A hand-tightened plastic cap closes the drain of an autoclave's steam generator. It needs a soft seal inside that survives years of steam cycles.
- The seal sits in a recess in the cap's roof, 15.3 mm across and 3 mm deep. It gets there through a G3/8 thread with a 14.95 mm core, and must stay in when the cap is off.
- It closes on the flat end of a stainless outlet, a ring from 8 to 14.7 mm across. With the cap tight, that ring stands 4 mm from the recess floor.
- Water or steam presses on it at up to 2.7 bar and 141 °C.
- The hot water should not reach the cap's roof.
- The cap is tightened with about 0.5 N m.
- Make 300 a year, plus spares.

The rubber is peroxide-cured EPDM, which stands steam to about 150 °C. Silicone keeps its spring in dry heat at 141 °C, but steam above about 120 °C slowly breaks it down, so it would not last for years. The seal is a plain disc, die-cut from 5 mm sheet, so it needs no mould and can go in either way up.

The 4 mm gap squeezes 5 mm of rubber by 1 mm, or 20%. That takes up a slightly tilted cap without needing a tool to close it.

At 15.38 mm across, the disc is 0.08 mm larger than its recess and wider than the thread's core. It folds a little to get in, then stays there when the cap is taken off.

A ring would also seal, but it would let the water through its middle to the plastic roof. The full disc covers it.

By hand, 0.5 N m gives roughly 500 / (0.2 × 16.7) = 150 N. Over the 118 mm² ring that is 1.3 MPa, well above the 0.27 MPa it has to hold.

The model, in OpenSCAD:

```openscad
// Cap seal, die-cut from peroxide-cured EPDM sheet.

$fn = 96;

diameter = 15.38;
height = 5;

translate([0, 0, -height])
    cylinder(d = diameter, h = height);
```
